This piece closes the front of a servo motor and bolts it to the machine. Datum: the mounting face; depths run rearward.

- Machine: 155 square pad, spigot 130 j6 x 3.5, four M10 on a 165 circle. A pulley may be drawn up to the datum.
- Housing: end at 13, bore 132, sealed. M5 threads at 32 either side of each edge's middle, 72.5 from the axis; 4 mm dowel at (-24, -72.5).
- Shaft seal 52 x 7.
- Wave spring, 71 outside, seated at 9.
- Steel bearing bush, 78.1 outside, from 10.5 to 26.5.
- Brake: seats at 26.5, centred by its own recess, 104 across and 2 deep; six M5 threads on a 90 circle, the first at 30 degrees, screwed from the front.

Loads: 1,340 N radial at 19.5, 52 Nm from the motor, 51 Nm from the brake. Coolant mist, IP64, about 100 °C. 3,000 a year.

One piece has to centre machine, housing, bearing and brake on the same axis, so I cast flange and hub together and turn all the seats. A356 from a gravity die gives a sound, thick hub and carries heat to the machine.

The flange is 13 thick with R12 corners. Eight edge notches, 11 wide and 7 deep, sink the 5 mm high M5 heads 2 mm below the face, so the pad sits flat. Inside the spigot a dish lies 1 mm behind the datum, and a pulley drawn home runs clear of shield and seal.

The brake screws sit in 10 mm counterbores, 8.5 deep from the datum, with room for a sealing washer under each head. Their 5.5 mm holes leave 3.25 mm to the bush seat. Each carries only 51 / 0.045 / 6 = 190 N of the brake's torque.

The register is 7 long and has the O-ring groove, 2.8 wide.

CAD program (FreeCAD, mm):

```python
"""Front shield."""

import FreeCAD as App
import Part
from FreeCAD import Vector
from math import cos, radians, sin, tan

SLIP = 0.07  # play of a spigot in its register
LEAD_IN = 0.5
CLEAR = {2: 2.4, 3: 3.4, 4: 4.5, 5: 5.5}
DRILL_POINT = 140
FRAME = 155
FLANGE_T, FLANGE_R = 13, 12
MOUNT_PCD, MOUNT_D = 165, 11
SPIGOT_D, SPIGOT_H = 130, 3.5
DISH_D, DISH_FLOOR_D = 110, 105
DISH_Z = -1  # floor and seal lie behind the shaft's shoulder, so that a hub drawn home runs clear
NOTCH_AT, NOTCH_W, NOTCH_DEPTH = (32, 72.5), 11, 7
SEAL_D, SEAL_W, SEAL_STOP_D = 52, 7, 46
BRAKE_PCD, CBORE_D, CBORE_DEPTH = 90, 10, 8.5
FRONT_HUB_D, FRONT_HUB_Z = 104, -26.5
SPRING_SEAT_Z, SPRING_SEAT_D = -9, 73
BUSH_D = 78
BUSH_Z = -10.5
REGISTER_H = 7
DOWEL_D = 4
DOWEL_DEPTH = 7
FRONT_DOWEL = (-24, -72.5)
BRAKE_ROOM_D = 132
SHIELD_RING = (2, 1.55, 2.8)
FRONT_RING_Z = -FLANGE_T - REGISTER_H / 2


def polar(r, angle):
    return r * cos(radians(angle)), r * sin(radians(angle))


def turned_by(point, angle):
    c, s = polar(1, angle)
    return point[0] * c - point[1] * s, point[0] * s + point[1] * c


def bolt_circle(d, count, start=0):
    return [polar(d / 2, start + 360 * k / count) for k in range(count)]


def two_a_side(point):
    return [turned_by((side * point[0], point[1]), angle) for angle in range(0, 360, 90) for side in (1, -1)]


MOUNT_HOLES = bolt_circle(MOUNT_PCD, 4, 45)
FLANGE_SCREWS = two_a_side(NOTCH_AT)
BRAKE_SCREWS = bolt_circle(BRAKE_PCD, 6, 30)


def half_section(points):
    """A face of (diameter, z) points, to be revolved about z."""
    corners = [Vector(d / 2, 0, z) for d, z in points]
    return Part.Face(Part.makePolygon(corners + corners[:1]))


def revolve(section):
    return section.revolve(Vector(0, 0, 0), Vector(0, 0, 1), 360)


def point_length(d):
    return d / 2 / tan(radians(DRILL_POINT / 2))


def blind_hole(d, depth, way=-1):
    """A drilled hole with its point, from z = 0 along way."""
    return revolve(half_section([(0, 0), (d, 0), (d, way * depth), (0, way * (depth + point_length(d)))]))


def ring_groove(d, z, ring):
    """The section of an O-ring groove in a spigot of diameter d."""
    _, depth, width = ring
    return half_section([(d, z - width / 2), (d, z + width / 2), (d - 2 * depth, z + width / 2), (d - 2 * depth, z - width / 2)])


def edge_notch():
    """A notch with its round end about the origin, open towards +y."""
    r = NOTCH_W / 2
    a, b = Vector(-r, 0, 0), Vector(r, 0, 0)
    end = Part.Arc(a, Vector(0, -r, 0), b).toShape()
    sides = Part.makePolygon([b, Vector(r, NOTCH_W, 0), Vector(-r, NOTCH_W, 0), a])
    return Part.Face(Part.Wire([end] + sides.Edges)).extrude(Vector(0, 0, -NOTCH_DEPTH))


register, seal_z, c = BRAKE_ROOM_D - SLIP, DISH_Z - SEAL_W, LEAD_IN
register_z = -FLANGE_T - REGISTER_H

shield = Part.makeBox(FRAME, FRAME, FLANGE_T, Vector(-FRAME / 2, -FRAME / 2, -FLANGE_T))
shield = shield.makeFillet(FLANGE_R, [e for e in shield.Edges if e.BoundBox.ZLength > FLANGE_T / 2])

# centring spigot and the dish inside it
spigot = revolve(half_section([(0, 0), (SPIGOT_D, 0), (SPIGOT_D, SPIGOT_H - c), (SPIGOT_D - 2 * c, SPIGOT_H), (0, SPIGOT_H)]))
dish = revolve(half_section([(0, DISH_Z), (DISH_FLOOR_D, DISH_Z), (DISH_D, SPIGOT_H), (0, SPIGOT_H)]))
shield = shield.fuse(spigot).removeSplitter().cut(dish)

# register for the housing, and the hub that carries bearing and brake
hub = revolve(half_section([(0, -FLANGE_T), (register, -FLANGE_T), (register, register_z + c), (register - 2 * c, register_z),
                            (FRONT_HUB_D - SLIP, register_z), (FRONT_HUB_D - SLIP, FRONT_HUB_Z + c),
                            (FRONT_HUB_D - SLIP - 2 * c, FRONT_HUB_Z), (0, FRONT_HUB_Z)]))
shield = shield.fuse(hub).removeSplitter()
shield = shield.cut(revolve(ring_groove(BRAKE_ROOM_D, FRONT_RING_Z, SHIELD_RING)))

# seats of the shaft seal, the wave spring and the bearing's bush
seats = revolve(half_section([(0, DISH_Z), (SEAL_D + 2 * c, DISH_Z), (SEAL_D, DISH_Z - c), (SEAL_D, seal_z), (SEAL_STOP_D, seal_z),
                              (SEAL_STOP_D, SPRING_SEAT_Z), (SPRING_SEAT_D, SPRING_SEAT_Z), (SPRING_SEAT_D, BUSH_Z), (BUSH_D, BUSH_Z),
                              (BUSH_D, FRONT_HUB_Z + c), (BUSH_D + 2 * c, FRONT_HUB_Z), (0, FRONT_HUB_Z)]))
shield = shield.cut(seats)

# edge notches for the housing screws
notches = []
for angle in range(0, 360, 90):
    for side in (1, -1):
        notch = edge_notch().translated(Vector(side * NOTCH_AT[0], NOTCH_AT[1], 0))
        notches.append(notch.rotated(Vector(0, 0, 0), Vector(0, 0, 1), angle))
shield = shield.cut(notches)

holes = [Part.makeCylinder(CLEAR[5] / 2, FLANGE_T, Vector(x, y, -FLANGE_T)) for x, y in FLANGE_SCREWS]
holes += [Part.makeCylinder(MOUNT_D / 2, FLANGE_T, Vector(x, y, -FLANGE_T)) for x, y in MOUNT_HOLES]
holes += [Part.makeCylinder(CLEAR[5] / 2, -FRONT_HUB_Z, Vector(x, y, FRONT_HUB_Z)) for x, y in BRAKE_SCREWS]
shield = shield.cut(holes)
shield = shield.cut([Part.makeCylinder(CBORE_D / 2, CBORE_DEPTH, Vector(x, y, -CBORE_DEPTH)) for x, y in BRAKE_SCREWS])
shield = shield.cut(blind_hole(DOWEL_D, DOWEL_DEPTH, 1).translated(Vector(*FRONT_DOWEL, -FLANGE_T)))

result = shield.removeSplitter()
Part.show(result)
```
